We need the cover that makes a toy quadcopter look like a frog and protects its electronics. It comes off by hand. Measure from ground level at the centre of the motor square, x towards the tail, in mm.

It rests on a tray at z 9. Two 1.0 pegs at x 0, z 11.3 stick out sideways from y ±10.8 to ±11.7. Four arms leave at 45°, up to 7.4 wide, with tops at z 11. The circuit board lies at z 11 to 11.8, from x -13.7 to 14.4 and out to y ±9.5. Wires loop up to z 14.6 near x, y = ±6. Two lights sit at (-10.3, ±6.1), z 12, and must show as eyes. At the tail an infrared receiver, 6.4 x 6.4 x 1.9, is centred at (18.2, 0, 8.75) and falls rearwards at 38°; leave its face open but stop it lifting. Rotors of 30 diameter turn at x, y = ±24.5. Nothing may stand above z 25.

Every tenth of a gram costs flight time. It must take 1.5 m drops indoors. Yearly need: 100,000.

The cover must be light and must spring over the pegs many times, so I use PP with a 0.7 mm wall. It is about a fifth lighter than nylon and bends without cracking.

Each skirt has to open by about 0.7 mm to pass its peg. A groove inside the skirt, which shows outside as a low rib, leads the peg up to a 1.3 mm hole.

The frog's back peaks at z 18.8, and its lower flanks still clear the wires. Brows stand over slanted slits in front of the lights. Each slit and the peg hole on its side face outward, so one slide per side of the mould forms both.

Notches in the rim pass over the four arms, so the cover drops straight down. At the tail, the edge of the notch follows the receiver's slope with 0.1 mm play. It closes over the middle of the receiver's upper edge by about 1 mm and leaves the rest of the face open.

The rim rests on the tray at the nose and on two feet at the tail. A plain tail wall would come down just outside the tray, by up to 0.1 mm next to the rear arms, and a push there would land on the receiver. So the foot of the wall grows inward by 0.5 mm next to each rear arm, on the receiver's side, and stands on the tray's edge by 0.4 mm. The wall above leans further inward, so the feet need no slide in the mould. Together they add 2 mg.

The part in FreeCAD (millimetres):

```python
"""Canopy."""

import math

import FreeCAD as App
import Part
from FreeCAD import Vector

ARMS = {"front left": 225, "front right": 135, "rear right": 45, "rear left": 315}  # bearing of each arm
THROUGH = 25  # length of a cut that goes right through
WALL = 0.75
BAY_W = 21.6
TRAY_TOP = 9
PEG_Z = 11.3
CANOPY_WALL = 0.7
CANOPY_RIM, CANOPY_WAIST, CANOPY_OVER = TRAY_TOP, 14.2, 19.5  # the side walls are lofted to over the crown
FLANKS = [  # corners of the side walls from nose to haunch: at the rim, at the waist
    ((-17.4, 0), (-17.1, 0)),
    ((-15.7, 5.1), (-15.3, 4.9)),
    ((-13.2, 8.2), (-12.6, 7.6)),
    ((-4.8, 12), (-6.3, 11.1)),
    ((5.4, 12), (5.9, 11.1)),
    ((12.9, 8.5), (10.3, 8.3))]
SKIRT_Y = FLANKS[4][0][1]
TAIL_TIP = (18.6, 15.3)  # at the rim, at the waist
TAIL_FOOT = [(15.1, 5.4), (12.1, 7.9)]  # in plan: the line to which the tail wall's foot grows inward, 0.4 inside the tray's edge
JAW = [(-19, 9.7), (-15.3, 11.3), (-11.4, 13.4), (9, 13.4), (12, 10)]  # side view of the lip and the ledges
HOOD = [  # x, then y and z from the spine over the valley and the brow to the edge
    (-18, [(0, 8), (1.1, 7.5), (2.2, 6.7), (3.3, 5.7), (4.5, 4.5), (5.7, 3.2)]),
    (-16.3, [(0, 11.8), (1.2, 11.4), (2.5, 10.5), (3.7, 9.3), (4.9, 7.9), (6.1, 6.1)]),
    (-15, [(0, 13.3), (1.5, 13.2), (3, 12.8), (4.2, 11.9), (5.4, 10.4), (6.6, 8.3)]),
    (-13, [(0, 14.4), (1.8, 14.3), (3.7, 14.5), (5.3, 14.8), (6.8, 13.3), (8, 10.9)]),
    (-11, [(0, 15.2), (2, 14.9), (4.3, 15.2), (6.6, 16), (8.3, 14.8), (9.6, 12.4)]),
    (-8.5, [(0, 16.1), (2.3, 15.7), (4.9, 15.6), (7.7, 16.3), (9.7, 15.6), (11.3, 13.6)]),
    (-6, [(0, 17), (2.5, 16.4), (5.3, 15.7), (8.3, 15.9), (10.7, 15.5), (12.7, 14.3)]),
    (-3.5, [(0, 17.8), (2.6, 17.1), (5.4, 15.9), (8.2, 14.8), (10.4, 13.5), (12.8, 11.7)]),
    (0, [(0, 18.5), (2.7, 17.8), (5.4, 16.3), (7.9, 14.5), (10, 12.7), (12.8, 10.3)]),
    (4, [(0, 18.8), (2.7, 18.1), (5.4, 16.4), (7.7, 14.5), (9.9, 12.8), (12.8, 10.6)]),
    (7.5, [(0, 18.4), (2.6, 17.7), (5.2, 16.2), (7.4, 14.9), (9.7, 13.8), (12.6, 12.3)]),
    (10.5, [(0, 17.1), (2.5, 16.6), (4.9, 15.7), (7.1, 14.9), (9.4, 14.1), (12.2, 13)]),
    (13, [(0, 15.5), (2.3, 15.3), (4.6, 14.8), (6.8, 14.3), (9, 13.7), (11.8, 12.7)]),
    (16, [(0, 13.6), (2.2, 13.5), (4.4, 13.2), (6.5, 12.8), (8.7, 12.3), (11.4, 11.5)]),
    (21, [(0, 10.6), (2.2, 10.5), (4.4, 10.4), (6.5, 10.2), (8.7, 9.9), (11.4, 9.5)])]
EYE = [(-13.8, 12.7), (-12.9, 14.3), (-9.9, 15.8), (-8, 15.5), (-11, 13.9)]  # side view
EYE_DEPTH = [(-15, 3.9), (-7, 8.9)]  # in plan: the line at which the slit ends inside the brow
ARM_NOTCH = [(4.9, 8.5), (3.8, 10.6), (2.9, 11.6)]  # half width and height
ARM_NOTCH_FROM, NOTCH_L = 10, 7.5
TAIL_NOTCH = [(3.75, 8.5), (3.5, 11.8), (1.5, 11.1)]  # half width and height; its lip closes over the middle of the receiver's upper edge
LIP_PLAY = 0.1
CREASE = [(3, 4.8, -0.1), (5, 5, 0.12), (7, 5.3, 0.22), (9, 5.4, 0.22), (10.5, 5.4, 0.14), (12, 5.3, -0.1)]  # x, y and height of the ridge over each haunch
CREASE_W, CREASE_FOOT = 4, 0.6
PEG_HOLE, PEG_RIB_W, PEG_RIB_TOP, PEG_RIB, PEG_RIB_R = 1.3, 2, 10.5, 0.3, 0.7
LEDGE_PIP_D, LEDGE_PIP_AT = 1.1, (4.7, 9.9)
BOARD = [(-13.7, 4.6), (-11.6, 6.7), (-6.6, 9.5), (6, 9.5), (11.4, 6.6), (14.4, 3.6)]
RECEIVER_PINS_X = 13.5
RECEIVER_SIZE = (6.4, 6.4, 1.9)
RECEIVER_AT = (18.2, 0, 8.75)
RECEIVER_TILT = 38


def prism(points, way):
    """A closed outline, extruded."""
    return Part.Face(Part.makePolygon([*points, points[0]])).extrude(way)


def side_prism(points, half_width):
    """A side view of x and z, extruded to both sides."""
    return prism([Vector(x, -half_width, z) for x, z in points], Vector(0, 2 * half_width, 0))


def front_prism(half, x, length):
    """One half of a front view of y and z, completed and extruded from x."""
    outline = [*half, *[(-y, z) for y, z in reversed(half)]]
    return prism([Vector(x, y, z) for y, z in outline], Vector(length, 0, 0))


def half_space(origin, normal):
    """A block that covers all of the part on one side of a plane."""
    reach = 2 * THROUGH
    block = Part.makeBox(2 * reach, 2 * reach, reach, Vector(-reach, -reach, 0))
    block.Placement = App.Placement(origin, App.Rotation(Vector(0, 0, 1), normal))
    return block


def spline(points, parameters):
    """A curve that passes each point at its parameter."""
    curve = Part.BSplineCurve()
    curve.interpolate(Points=points, Parameters=[float(p) for p in parameters])
    return curve


def receiver_slope(x, above):
    """The height at x of the slope that lies so far above the receiver's middle."""
    tilt = math.radians(RECEIVER_TILT)
    return RECEIVER_AT[2] + (RECEIVER_AT[0] - x) * math.tan(tilt) + above / math.cos(tilt)


def inset_line(points, distance):
    """An open line of points, moved to its right."""
    ways = [(Vector(*b) - Vector(*a)).normalize() for a, b in zip(points, points[1:])]
    rights = [Vector(way.y, -way.x, 0) for way in (ways[0], *ways, ways[-1])]
    moved = [Vector(*p) + (a + b) * (distance / (1 + a.dot(b))) for p, a, b in zip(points, rights, rights[1:])]
    return [(p.x, p.y) for p in moved]


def flank_outline(z, inset):
    """The plan of the canopy's side walls at one height."""
    share = (z - CANOPY_RIM) / (CANOPY_WAIST - CANOPY_RIM)
    half = [(a[0] + (b[0] - a[0]) * share, a[1] + (b[1] - a[1]) * share) for a, b in FLANKS]
    corners = inset_line([*[(x, -y) for x, y in reversed(half[1:])], *half], inset * 1.02)
    tip = TAIL_TIP[0] + (TAIL_TIP[1] - TAIL_TIP[0]) * share - inset * 1.2
    ends = [Vector(x - inset * 0.8, y, z) for x, y in (corners[0], corners[-1])]
    walls = Part.makePolygon([ends[0], *[Vector(x, y, z) for x, y in corners[1:-1]], ends[1]])
    tail = Part.Arc(ends[1], Vector(tip, 0, z), ends[0]).toShape()
    return Part.Wire([*walls.Edges, tail])


def hood_skin(inset=0.0):
    """The frog's back and brows as one surface, or the surface that lies inset under it."""
    steps = [k / 36 for k in range(37)]
    if inset:
        skin = hood_skin()
        u0, u1, v0, v1 = skin.bounds()
        us = [u0 + (u1 - u0) * k for k in steps[1:-1]]
        vs = [v0 + (v1 - v0) * k for k in steps[1:-1]]
        down = -inset if skin.normal((u0 + u1) / 2, (v0 + v1) / 2).z > 0 else inset
        net = [[skin.value(u, v) + skin.normal(u, v) * down for v in vs] for u in us]
    else:
        rows = [[Vector(x, y, z) for y, z in [*[(-y, z) for y, z in reversed(half[1:])], *half]] for x, half in HOOD]
        stringers = [spline(list(line), [x for x, _ in HOOD]) for line in zip(*rows)]
        stations = zip(*[line.discretize(Number=len(steps)) for line in stringers])
        ribs = [spline(list(station), range(len(stringers))) for station in stations]
        net = [rib.discretize(Number=len(steps)) for rib in ribs]
    surface = Part.BSplineSurface()
    surface.approximate(Points=net, DegMin=3, DegMax=3, Continuity=2, Tolerance=0.02, ParamType="ChordLength")
    return surface


def canopy_body(inset=0.0):
    """The canopy as a solid, or the room inside it. It runs on below the rim."""
    base = CANOPY_RIM - 1 - inset
    lip = inset_line(JAW, inset)
    top = side_prism([(lip[0][0], 1), (lip[-1][0], 1), *reversed(lip)], THROUGH)
    top = top.fuse(hood_skin(inset).toShape().extrude(Vector(0, 0, -THROUGH)))
    body = Part.makeLoft([flank_outline(base, inset), flank_outline(CANOPY_OVER, inset)], True, True)
    return body.common(top)


def canopy_notches():
    """Openings in the rim for the four arms and the infrared receiver."""
    notch = front_prism(ARM_NOTCH, ARM_NOTCH_FROM, NOTCH_L)
    tail = front_prism(TAIL_NOTCH, RECEIVER_PINS_X, NOTCH_L)
    # the lip's underside follows the receiver's face
    crest, end = BOARD[-1][0] + 0.8, RECEIVER_AT[0]
    face = [(x, receiver_slope(x, RECEIVER_SIZE[2] / 2 + LIP_PLAY)) for x in (end, crest)]
    under = side_prism([(RECEIVER_PINS_X, face[0][1]), *face, (RECEIVER_PINS_X, face[1][1])],
                       RECEIVER_SIZE[1] / 2 + 2 * LIP_PLAY)
    tail = tail.fuse(under).removeSplitter()
    return [*[notch.rotated(Vector(0, 0, 0), Vector(0, 0, 1), bearing) for bearing in ARMS.values()], tail]


def canopy_piercings(side):
    """The eye slit and the peg hole of one side, running outward."""
    eye = prism([Vector(x, 0, z) for x, z in EYE], Vector(0, side * THROUGH, 0))
    eye = eye.makeFillet(0.15, [e for e in eye.Edges if e.Length > THROUGH - 0.1])
    (x0, y0), (x1, y1) = EYE_DEPTH
    eye = eye.common(half_space(Vector(x0, side * y0, 0), Vector(y0 - y1, side * (x1 - x0), 0)))
    hole = Part.makeCylinder(PEG_HOLE / 2, THROUGH, Vector(0, side * (BAY_W / 2 - WALL), PEG_Z), Vector(0, side, 0))
    return [eye, hole]


def peg_rib(width, inset):
    """The raised way that leads each peg up to its hole: its outside, or inset its inside."""
    skirt = SKIRT_Y + PEG_RIB - inset
    side = [(skirt + 0.1, CANOPY_RIM - 0.6 - inset), (skirt - 0.25, PEG_RIB_TOP - inset / 2), (skirt - 0.9, PEG_RIB_TOP + 0.3 - inset / 2)]
    rib = front_prism(side, -width / 2, width)
    if not inset:
        # round shoulders
        top = side[-1][1]
        block = Part.makeBox(width - 0.1, 2 * THROUGH, THROUGH, Vector(-(width - 0.1) / 2, -THROUGH, top - THROUGH))
        shoulders = [e for e in block.Edges if e.CenterOfMass.z > top - 0.01 and e.Length > THROUGH]
        rib = rib.common(block.makeFillet(PEG_RIB_R, shoulders))
    return rib


def crease(side):
    """The low ridge between the back and one haunch; it fades into the skin at both ends."""
    skin = hood_skin()
    sections = []
    for x, y, height in CREASE:
        upright = Part.LineSegment(Vector(x, side * y, 0), Vector(x, side * y, THROUGH))
        point = upright.intersectCS(skin)[0][0]
        spot = Vector(point.X, point.Y, point.Z)
        normal = skin.normal(*skin.parameter(spot))
        up = (Vector(0, normal.y, normal.z) * normal.z).normalize()
        across = Vector(0, up.z, -up.y)
        foot = spot + up * (height - CREASE_FOOT)
        corners = [foot - across * (CREASE_W / 2), foot + across * (CREASE_W / 2), spot + up * height]
        sections.append(Part.makePolygon([*corners, corners[0]]))
    return Part.makeLoft(sections, True, False, False, 8)


def canopy_outside():
    outside = canopy_body().fuse(peg_rib(PEG_RIB_W, 0))
    outside = outside.fuse([crease(side) for side in (-1, 1)])
    pips = [Part.makeSphere(LEDGE_PIP_D / 2, Vector(LEDGE_PIP_AT[0], side * LEDGE_PIP_AT[1], JAW[2][1] - 0.2)) for side in (-1, 1)]
    return outside.fuse(pips).removeSplitter()


def canopy_room():
    room = canopy_body(CANOPY_WALL).fuse(peg_rib(PEG_HOLE, CANOPY_WALL)).removeSplitter()
    (x0, y0), (x1, y1) = TAIL_FOOT
    for side in (-1, 1):  # a drafted flat leaves a foot next to each rear arm, which rests on the tray
        room = room.common(half_space(Vector(x0, side * y0, CANOPY_RIM), Vector(y0 - y1, side * (x1 - x0), -0.1)))
    return room


def make_canopy():
    canopy = canopy_outside().cut(canopy_room())
    canopy = canopy.common(half_space(Vector(0, 0, CANOPY_RIM), Vector(0, 0, 1)))
    for opening in (*canopy_notches(), *canopy_piercings(1), *canopy_piercings(-1)):
        canopy = canopy.cut(opening)
    return canopy


result = make_canopy()
Part.show(result)
```
